This is the jaw guide of a four-jaw gripper for 170 kg. Four steel T-sliders hang in its underside at right angles: neck 23.9 mm wide, head 35 mm wide and 7.9 mm high with its lower face 7 mm above the underside. They reach from radius 27 to 170 mm and move 7 mm each way. Each carries 417 N and takes a grip force of up to 560 N well below the plate. A housing lies on top, with a 48 mm bore, two 8 mm dowels at 72, 30 and -72, -30, and four M10 screws from below at radius 75 mm, between the jaws. Levers 10 mm thick swing down into the sliders, within 56 mm of the centre. A rod in the middle works them: its 44 mm collar dips up to 15 mm into the plate from above, and its 16 mm stem runs on through. Above each slider, an M12 keeper screw sits at radius 128 mm. One slider is sensed by a 2 mm air nozzle with a G1/4 fitting at radius 154 mm. 60 a year.

The sliders need long, straight guides, so the plate grows a lobe 64 mm wide along each one, out to 170 mm. The middle is an octagon 210 mm across flats, which takes the four M10 screws in the corners between.

The T-slots are 24 mm wide in the neck, which guides with 0.1 mm of play, and 36 mm in the head. They use the lower 15 mm. Another 15 mm of web above makes the plate 30 mm thick; it holds the M12 threads, and leaves room for a G1/4 port with the 2 mm nozzle under it. Windows 13 mm wide and 112 mm long let the levers through.

Both slots and the outline are milled from below in one clamping, so the jaws stay square to each other. I choose 7075-T6 for the 7 mm lips that carry the load. The M10 heads are sunk 11 mm, out of the way of the part.

The part in FreeCAD (millimetres):

```python
"""Lobed plate."""

import math

import FreeCAD as App
import Part
from FreeCAD import Vector

CLEAR = {4: 4.5, 5: 5.5, 6: 6.6, 8: 9, 10: 11, 12: 13.5, 20: 21, 25: 25.5}  # ISO 273
HEAD = {4: 7, 5: 8.5, 6: 10, 8: 13, 10: 16, 12: 18}  # ISO 4762
G14 = 13.16
G14_CORE = 11.8
G14_DEPTH = 8
DOWEL_D = 8
AIRWAY = 8
GRIP_POST_R = 75
LOBE_AF, LOBE_R, LOBE_W, LOBE_T = 210, 170, 64, 30
STOP_SCREW_R, NOZZLE_R = 128, 154
NOZZLE_D = 2
CENTRE_BORE = 48
HOUSING_DOWELS = [(72, 30), (-72, -30)]
LEVER_ROOM = 112
LEVER_WINDOW = 13
TEE_W = 36
TEE_H = 8
TEE_V = 7
NECK_W = 24
UP = Vector(0, 0, 1)
DOWN = Vector(0, 0, -1)


def bolt_circle(pcd, count, z, start=0):
    angles = [math.radians(start + 360 * k / count) for k in range(count)]
    return [Vector(pcd / 2 * math.cos(a), pcd / 2 * math.sin(a), z) for a in angles]


def drill(part, places, d, depth, out=UP):
    """Holes from a face into the metal; out points out of the metal."""
    return part.cut([Part.makeCylinder(d / 2, depth, place, -out) for place in places])


def counterbore(part, places, d, sink, depth, out=UP):
    part = drill(part, places, HEAD[d] + 2, sink, out)
    return drill(part, places, CLEAR[d], depth, out)


def port(part, places, depth, way=AIRWAY):
    """A G1/4 port and the passage behind it."""
    part = drill(part, places, G14, G14_DEPTH)
    part = drill(part, places, G14_CORE, G14_DEPTH + 2.2)
    return drill(part, places, way, depth)


def mirrored(half):
    return half + [(-x, y) for x, y in reversed(half)]


def slot(length, width, z, height):
    """A round-ended slot along x, length over all."""
    r = width / 2
    c = length / 2 - r
    wire = Part.Wire([
        Part.LineSegment(Vector(-c, -r, z), Vector(c, -r, z)).toShape(),
        Part.Arc(Vector(c, -r, z), Vector(c + r, 0, z), Vector(c, r, z)).toShape(),
        Part.LineSegment(Vector(c, r, z), Vector(-c, r, z)).toShape(),
        Part.Arc(Vector(-c, r, z), Vector(-c - r, 0, z), Vector(-c, -r, z)).toShape(),
    ])
    return Part.Face(wire).extrude(Vector(0, 0, height))


web = LOBE_T - TEE_V - TEE_H

corners = bolt_circle(LOBE_AF / math.cos(math.pi / 8), 8, 0, 22.5)
octagon = Part.Face(Part.makePolygon(corners + corners[:1])).extrude(Vector(0, 0, LOBE_T))
part = octagon.multiFuse([
    Part.makeBox(2 * LOBE_R, LOBE_W, LOBE_T, Vector(-LOBE_R, -LOBE_W / 2, 0)),
    Part.makeBox(LOBE_W, 2 * LOBE_R, LOBE_T, Vector(-LOBE_W / 2, -LOBE_R, 0)),
]).removeSplitter().Solids[0]

# upright edges at the lobes' roots and ends
edges = [
    e for e in part.Edges
    if e.BoundBox.ZLength > LOBE_T / 2
    and min(abs(e.CenterOfMass.x), abs(e.CenterOfMass.y)) < LOBE_W / 2 + 1
]
part = part.makeFillet(11, edges)

tee = [Vector(x, -LOBE_R, z) for x, z in mirrored([(NECK_W / 2, 0), (NECK_W / 2, TEE_V), (TEE_W / 2, TEE_V), (TEE_W / 2, TEE_V + TEE_H)])]
tee_slot = Part.Face(Part.makePolygon(tee + tee[:1])).extrude(Vector(0, 2 * LOBE_R, 0))
for a in (0, 90):
    part = part.cut(tee_slot.rotated(Vector(0, 0, 0), UP, a))

part = part.cut(Part.makeCylinder(CENTRE_BORE / 2, web, Vector(0, 0, LOBE_T - web)))
window = slot(LEVER_ROOM, LEVER_WINDOW, LOBE_T - web, web)
for a in (0, 90):
    part = part.cut(window.rotated(Vector(0, 0, 0), UP, a))

part = counterbore(part, bolt_circle(2 * GRIP_POST_R, 4, 0, 45), 10, 11, LOBE_T, DOWN)
part = drill(part, [Vector(x, y, LOBE_T) for x, y in HOUSING_DOWELS], DOWEL_D + 0.2, LOBE_T)
part = drill(part, bolt_circle(2 * STOP_SCREW_R, 4, LOBE_T), 12, web)
part = port(part, [Vector(-NOZZLE_R, 0, LOBE_T)], web, NOZZLE_D)

result = part.removeSplitter()
Part.show(result)
```
